To keep a rolling carriage straight, four small wheels on upright axles run against the walls of its tracks. Each needs a carrier that lets the wheel be set to the wall after the carriage is in its frame.

- It lies flat under the carriage's board. Access is only from below.
- The axle is an M8 bolt. Its nut sits on top of the carrier, in a 22 mm hole through the board. The wheel's middle hangs 26 mm below the carrier.
- Adjustment: 3 mm each way, toward and away from the wall.
- Side load on the wheel: 120 N.
- The frame's wall is 31.5 mm outward of the axle.
- The board has M8 threads 44 and 80 mm inward of the axle.
- Humid indoor air; 1,600 a year.

A flat plate does the job with no bend and no weld. I cut it by laser from 4.76 mm S235 steel, 36 x 116 mm with 8 mm corners, and powder-coat it.

The axle has a plain 8.4 mm hole. The adjustment is in the two fixing holes, which are slots 9 mm wide and 15 mm long, giving an M8 screw 3 mm each way along the arm. Two screws in line also stop the plate from swinging.

The wheel hangs low, so 120 N twists the plate downward with about 3.4 N·m. Beside a slot 27 mm of width is left, which sees some 33 MPa. The outer end stands 18 mm beyond the axle, so at full adjustment it is still 10.5 mm from the frame's wall.

The model, in FreeCAD:

```python
"""Guide arm. Carries a guide wheel at the origin. With the carriage in its frame, the wheel is set to the track by two screws from below."""

import FreeCAD as App
import Part
from FreeCAD import Vector

SHEET = 4.76
CLEAR = {4: 4.5, 5: 5.5, 6: 6.6, 8: 9}  # clearance hole by screw size
AXLE_HOLE = 8.4
GUIDE_ARM, GUIDE_SLOTS, GUIDE_SET = (36, 116), (44, 80), 3  # slots, inward from the axle, and their play each way


def slot(y):
    r = CLEAR[8] / 2
    top, bottom = y + GUIDE_SET, y - GUIDE_SET
    outline = Part.Wire([
        Part.LineSegment(Vector(r, bottom, 0), Vector(r, top, 0)).toShape(),
        Part.Arc(Vector(r, top, 0), Vector(0, top + r, 0), Vector(-r, top, 0)).toShape(),
        Part.LineSegment(Vector(-r, top, 0), Vector(-r, bottom, 0)).toShape(),
        Part.Arc(Vector(-r, bottom, 0), Vector(0, bottom - r, 0), Vector(r, bottom, 0)).toShape(),
    ])
    return Part.Face(outline).extrude(Vector(0, 0, SHEET))


arm = Part.makeBox(*GUIDE_ARM, SHEET, Vector(-GUIDE_ARM[0] / 2, GUIDE_ARM[0] / 2 - GUIDE_ARM[1], 0))
arm = arm.makeFillet(8, [e for e in arm.Edges if e.BoundBox.ZLength > SHEET / 2])
axle_hole = Part.makeCylinder(AXLE_HOLE / 2, SHEET)
slots = [slot(-y) for y in GUIDE_SLOTS]

result = arm.cut(axle_hole)
for s in slots:
    result = result.cut(s)
Part.show(result)
```
